Four of these carry the floating shell of a robotic mower, 1.4 kg in all, and let it shift when it bumps into something. Each stands in a 12 mm hole through the chassis roof, which is 3 mm thick and must stay watertight there. Heights count from the roof's upper face. Beside two of the posts the roof's side edge begins to round off, with a 5 mm radius, 8 mm from the hole's axis. The shell brings a plastic eye, 14.6 mm at its narrowest, at 28.3 mm, and above it a ring with an 8 mm bore that must come to rest at 38.9 mm. The shell moves up to 8.5 mm in any level direction and has to return by itself; one post should push back with about 4 N at 2 mm. The shell is pulled off by hand for service. Sun, rain and frost; 120,000 a year.

Spring, ball joint and seal in one piece of rubber save two parts at each corner. EPDM stands weather, and is pressed between two halves that part on the axis, so undercuts cost nothing.

The top is a 16 mm ball centred at 32 mm. The shell's ring rests on it at 38.9 mm, and the 14.6 mm eye snaps over it and holds the shell down, yet lets go to a firm pull.

Below the ball the shank tapers from 22 mm at the foot to 15 mm, so the bending spreads over its length. In 70 Shore A I estimate 2 N/mm; the first mouldings must confirm it, and hardness is the way to correct it.

A 26 mm flange stands on the roof. At the rounded edge up to 5 mm of it hangs over, so there the post gives more easily outward, and the first mouldings must be measured that way too. Under it a 13.4 mm neck is squeezed into the 12 mm hole and seals it. A 15.4 mm barb with a long taper locks below the roof. It has to be pulled through, and the taper alone would leave nothing to pull by: it meets the hole's edge when its tip is only 2 mm deep, still inside the 3 mm roof. So a tail 10 mm across and 25 mm long runs on from the tip. At that moment 24 mm of it hangs below the roof for a pair of pliers, and it is cut off once the post is in.

CAD program (build123d, mm):

```python
"""Shell post. Rubber of 70 Shore A. Its foot buttons into a hole of the chassis cover, whose top is z = 0; the neck is squeezed there, and seals it."""

import math
from build123d import *

TUB_T = 3
POST_H = 32
POST_D = 22
POST_BALL = 16
POST_NECK = 13.4
POST_FOOT_D, POST_TOP_D = 26, 15  # the flange that it stands on, and its shank below the ball
TAIL_D, TAIL_L = 10, 25  # the tail pulls the barb through the hole, and is cut off once the post is in


def rounded(corners):
    """A flat face through corners (x, y, radius)."""
    edges, ends = [], []
    for k, (x, y, r) in enumerate(corners):
        p = Vector(x, y)
        a, b = ((Vector(*corners[(k + way) % len(corners)][:2]) - p).normalized() for way in (-1, 1))
        half = math.radians(a.get_angle(b)) / 2
        ends.append((p + a * (r / math.tan(half)), p + b * (r / math.tan(half))))
        if r:
            edges.append(Edge.make_three_point_arc(ends[-1][0], p + (a + b).normalized() * (r / math.sin(half) - r), ends[-1][1]))
    edges += [Edge.make_line(ends[k - 1][1], ends[k][0]) for k in range(len(ends))]
    face = Face(Wire(edges))
    return face if face.normal_at().Z > 0 else -face


def profile(points, plane=Plane.XZ):
    """A sketch through points (u, v) or (u, v, corner radius)."""
    return plane * rounded([(*p, 0)[:3] for p in points])


r, neck, foot, top = POST_D / 2, POST_NECK / 2, POST_FOOT_D / 2, POST_TOP_D / 2
with BuildPart() as post:
    revolve(profile([(0, -TUB_T - 6 - TAIL_L), (TAIL_D / 2, -TUB_T - 6 - TAIL_L), (TAIL_D / 2, -TUB_T - 6), (neck + 1, -TUB_T - 1), (neck + 1, -TUB_T), (neck, -TUB_T), (neck, 0), (foot, 0), (foot, 3, 1), (r, 5, 3), (top, POST_H - 9), (5.5, POST_H - 4), (0, POST_H - 4)]))
    with Locations((0, 0, POST_H)):
        Sphere(POST_BALL / 2)

result = post.part
```
